- Two of these form the curved back of a small excavator bucket that scoops lentils and beads.
- The bucket's cheeks are 3 mm thick, with inner faces 48 mm apart. Each has a slot 8.15 x 3.15 mm for this piece.
- Datum: the slot's centre. The neighbouring slats, 3 mm thick, meet this one at corners 12.75 mm to each side, measured on the mid-planes. They turn toward the inside of the bucket by 48 and 49 degrees at one place, by 49 and 26 at the other.
- No gap may let a lentil through.
- Digging puts up to 8 N on the bucket's teeth; assume all of it on one slat.
- 10,000 pieces a year, glued by pupils; may get wet.

Flat slats give the bucket its curve without any bending, so each is laser-cut from 3 mm plywood with square edges.

At a 49 degree corner the inner edges would collide: each slat must give up 1.5 x tan 24.5° = 0.7 mm. I take 0.8 mm off both ends, which makes the slat 23.9 mm long. The inner edges then all but meet at the steep corners. At the 26 degree corner about 0.9 mm stays open, still too narrow for a lentil.

The body is 48 mm wide and sets the distance between the cheeks. One 8 mm tab at the middle of each side fills the cheek's thickness. As the tabs are central, the slat fits both places and either way round.

With 8 N at mid-width the bending is 8 x 48/4 = 96 N mm, or 2.7 MPa.

The model, in CadQuery:

```python
"""Bucket slat. x runs from one corner to the next and z through the plywood: the slots' centres lie at x = 12.75, z = 1.5, and y = 0 is midway between the cheeks."""

import cadquery as cq

T = 3
LEAD_IN = 0.5  # on the tabs' corners
TAB = 8
BUCKET_IN = 24  # half its width inside
TOP_SLAT_L = 35.5
SLAT_L = 25.5
SLAT_TRIM = 0.8  # off each slat at a corner, so that their inner edges all but meet
LIP_TAB_AT = 16
SLAT_TABS = (TOP_SLAT_L / 2, SLAT_L / 2, SLAT_L / 2, LIP_TAB_AT)


def tenon(length, width):
    """A tab, or two opposite ones, with their corners eased."""
    return cq.Sketch().rect(length, width).vertices().chamfer(LEAD_IN).reset()


def slat_outline(start, end, tab_at):
    """A slat from x = start to end, with a tab into each cheek."""
    return (
        cq.Sketch()
        .push([((start + end) / 2, 0)])
        .rect(end - start, 2 * BUCKET_IN)
        .reset()
        .push([(tab_at, 0)])
        .face(tenon(TAB, 2 * (BUCKET_IN + T)))
        .reset()
        .clean()
    )


slat = (
    cq.Workplane("XY")
    .placeSketch(slat_outline(SLAT_TRIM, SLAT_L - SLAT_TRIM, SLAT_TABS[1]))
    .extrude(T)
)

result = slat
```
